- Anchors a strap that draws a pallet back against a lifting fork.
- Datum: underside of the fork's cross beam, which is 60 mm deep from front to back. The eye hangs there.
- Strap: 25 mm wide, 1.5 mm thick, standing on edge. It passes through from side to side with its middle 30 mm below the beam, and both ends run forward.
- Each end can pull with 2.5 kN, so 5 kN forward.
- At least 90 mm is free below the beam.
- The webbing must not be cut, and it is threaded by hand.
- Field dirt and rain; five pieces a year.

The strap passes sideways and pulls forward, so the eye is a flat plate standing lengthwise under the beam. It is laser-cut from 12 mm S355 and welded on by its 44 mm top edge.

The slot is 14 × 32 mm. That leaves 3.5 mm above and below the webbing, and room to thread it by hand. Ahead of the slot stands a bar 15 mm deep. Its lower end can give forward with the foot of the eye, so it is reckoned as held at its top only: 5 kN at the slot's middle bends it at 5000 × 16 / 417 = 192 MPa at most, where 417 mm³ is what the slot's rounded edges leave of the bar's 450. The weld's section sees 5000 × 30 / 3870 = 39 MPa. Both are well below the yield of 355.

The lower corners are rounded at 10 mm. The piece is tumbled before welding, because a raw laser edge would saw through the strap. Tumbling alone isn't enough: it rounds the edges by a few tenths of a millimetre, and an edge tighter than the strap's own 1.5 mm is still sharp to it. So the slot's edges are first ground to a 3 mm radius, twice the strap's thickness, all round on both faces. The webbing turns over the two front ones under load, and the others spare it while it is threaded.

The part in CadQuery (millimetres):

```python
"""Lashing eye."""

import cadquery as cq

PLATE_T = 12
SILL_TOP = 220
SILL_H = 120
EYE_W = 44
EYE_Z = 70
EYE_SLOT = (14, 32)
EYE_EDGE_R = 3  # of the slot's edges; the strap that turns over them is 1.5 thick


def make_lashing_eye():
    """Hangs under the sill, the fork's cross beam. The origin is in the slot's middle, on one face of the plate; x points forward, y up, and the beam's underside is at y = 30"""
    top, foot = SILL_TOP - SILL_H - EYE_Z, -EYE_SLOT[1] / 2 - PLATE_T
    slot = cq.Workplane("XY").rect(*EYE_SLOT).extrude(PLATE_T).edges("|Z").fillet(3)
    return (
        cq.Workplane("XY")
        .moveTo(0, (top + foot) / 2)
        .rect(EYE_W, top - foot)
        .extrude(PLATE_T)
        .edges("|Z and <Y")
        .fillet(10)
        .cut(slot)
        .faces("|Z")
        .edges(cq.selectors.BoxSelector((-10, -20, -1), (10, 20, PLATE_T + 1)))
        .fillet(EYE_EDGE_R)
    )


result = make_lashing_eye()
```
